- Closes the gear case of a wheel carrier and holds the outer end of the wheel's axle.
- Datum: axle axis; carrier face z = 0, outward positive; mm.
- Case bore 102; M5 threads in the face on a square of 82.
- Bearing 42 x 13, from z −2 to 11, free to slide outward a little. Beyond it, a locknut 38 across reaches z 18 and the axle ends at z 19.
- In the case, a gear's hub, 39 across, reaches out to z −4, and its teeth, 98 across, to z −11.
- The carrier is 109 wide and reaches 55 below the axis; a flange overhangs 54.5 above it.
- The carrier swings about an upright axis 54 behind the face; everything stays within 90 of that axis.
- Bearing load: 1.4 kN from weight, up to 3.4 kN with side force.
- Lubricant is filled and drained low in the case.
- Splashed by mop water, knocked by debris. 400 a year.

This cover is a bearing housing as much as a lid. The load of 3.4 kN should reach the carrier through a pilot, not through the screws. So pilot, bearing seat and seal groove are turned in one chucking. Stainless 303 needs no coating that debris could chip.

The 101.94 pilot goes 5 mm into the case and carries a groove for a 1.5 mm O-ring, squeezed by about a fifth. The boss is 50 across, with a 4 mm wall round the 42 seat and a closed 2 mm end at z 22. The seat runs 0.5 mm past the bearing, so the bearing can float.

The plate is 3 mm thick: a 108 disc, 0.5 mm under the flange, with four lobes for the M5 screws. An M8 x 1 plug thread sits 44 mm below the axis, where it drains the case and the pilot gives it 8 mm of depth.

The model, in FreeCAD:

```python
"""Carrier cover. Z runs along the axle and into the case: the brief's z = 0, the carrier face, is at z = -54 here, and outward is -Z. +X points down."""

import math
import FreeCAD as App
import Part
from FreeCAD import Vector


def polar(r, angle, centre=(0, 0)):
    return centre[0] + r * math.cos(math.radians(angle)), centre[1] + r * math.sin(math.radians(angle))


def circle_of(count, r, first=0.0, centre=(0, 0)):
    return [polar(r, first + 360 * k / count, centre) for k in range(count)]


def level(z, points):
    return [Vector(x, y, z) for x, y in points]


def square_of(span, centre=(0, 0)):
    return circle_of(4, span / math.sqrt(2), 45, centre)


UP = Vector(0, 0, 1)
LEAD_IN = 0.4
PILOT_PLAY = 0.06
COVER_BEARING = (25, 42, 13)
CARRIER_FACE = -54
GEAR_CASE_D = 102
LID_T, LID_D, LID_SQUARE, LID_CORNER_R, LID_BLEND, LID_SPAN = 3, 108, 96, 7, 20, 82
BOSS_D, BOSS_TOP, BOSS_R, PLUG_AT = 50, -76, 2, 44
LID_PILOT_END, OUTER_BEARING_AT = CARRIER_FACE + 5, -65
PILOT_R, BEARING_R, SHOULDER_AT = (GEAR_CASE_D - PILOT_PLAY) / 2, COVER_BEARING[1] / 2, OUTER_BEARING_AT - 0.5
# The half section as (radius, z)
LID = [
    (0, BOSS_TOP),
    (BOSS_D / 2, BOSS_TOP),
    (BOSS_D / 2, CARRIER_FACE - LID_T),
    (65, CARRIER_FACE - LID_T),
    (65, CARRIER_FACE),
    (PILOT_R, CARRIER_FACE),
    (PILOT_R, LID_PILOT_END - LEAD_IN),
    (PILOT_R - LEAD_IN, LID_PILOT_END),
    (BEARING_R + LEAD_IN, LID_PILOT_END),
    (BEARING_R, LID_PILOT_END - LEAD_IN),
    (BEARING_R, SHOULDER_AT),
    (20 + LEAD_IN, SHOULDER_AT),
    (20, SHOULDER_AT - LEAD_IN),
    (20, BOSS_TOP + 2),
    (0, BOSS_TOP + 2),
]
O_RING_GROOVE = (GEAR_CASE_D - 2.4, CARRIER_FACE + 1.2, CARRIER_FACE + 3.3)
LID_HOLES = level(CARRIER_FACE - LID_T, square_of(LID_SPAN))
LID_PLUG_THREAD = Vector(PLUG_AT, 0, CARRIER_FACE - LID_T)


def turn(points):
    section = [Vector(r, 0, z) for r, z in points]
    face = Part.Face(Part.makePolygon(section + section[:1]))
    return face.revolve(Vector(0, 0, 0), UP, 360)


def groove(d, start, end, to_d):
    return turn([(d / 2, start), (to_d / 2, start), (to_d / 2, end), (d / 2, end)])


def lid_outline(z):
    """A disc and a rounded square, blended where they meet."""
    r, half = LID_D / 2, LID_SQUARE / 2
    corner = half - LID_CORNER_R
    blend_x = half + LID_BLEND
    blend_y = math.sqrt((r + LID_BLEND) ** 2 - blend_x ** 2)
    angle = math.degrees(math.atan2(blend_y, blend_x))
    on_disc = polar(r, angle)
    on_blend = polar(LID_BLEND, 180 + angle / 2, (blend_x, blend_y))
    on_corner = polar(LID_CORNER_R, 45, (corner, corner))

    def at(x, y):
        return Vector(x, y, z)

    quarter = [
        Part.Arc(at(on_disc[0], -on_disc[1]), at(r, 0), at(*on_disc)),
        Part.Arc(at(*on_disc), at(*on_blend), at(half, blend_y)),
        Part.LineSegment(at(half, blend_y), at(half, corner)),
        Part.Arc(at(half, corner), at(*on_corner), at(corner, half)),
        Part.LineSegment(at(corner, half), at(blend_y, half)),
        Part.Arc(at(blend_y, half), at(on_blend[1], on_blend[0]), at(on_disc[1], on_disc[0])),
    ]
    edges = []
    for k in range(4):
        for curve in quarter:
            edge = curve.toShape()
            edge.rotate(Vector(0, 0, 0), UP, 90 * k)
            edges.append(edge)
    return Part.Face(Part.Wire(edges))


lid = turn(LID)
boss_edges = [e for e in lid.Edges if isinstance(e.Curve, Part.Circle) and abs(e.Curve.Radius - BOSS_D / 2) < 0.01]
lid = lid.makeFillet(BOSS_R, boss_edges)
lid = lid.cut(groove(*O_RING_GROOVE, GEAR_CASE_D + 1))
lid = lid.common(lid_outline(BOSS_TOP).extrude(UP * (LID_PILOT_END - BOSS_TOP)))

# Threads stand at their major diameter
holes = [Part.makeCylinder(5.5 / 2, LID_T, spot, UP) for spot in LID_HOLES]
holes.append(Part.makeCylinder(8 / 2, LID_PILOT_END - CARRIER_FACE + LID_T, LID_PLUG_THREAD, UP))
lid = lid.cut(holes)

result = lid
Part.show(result)
```
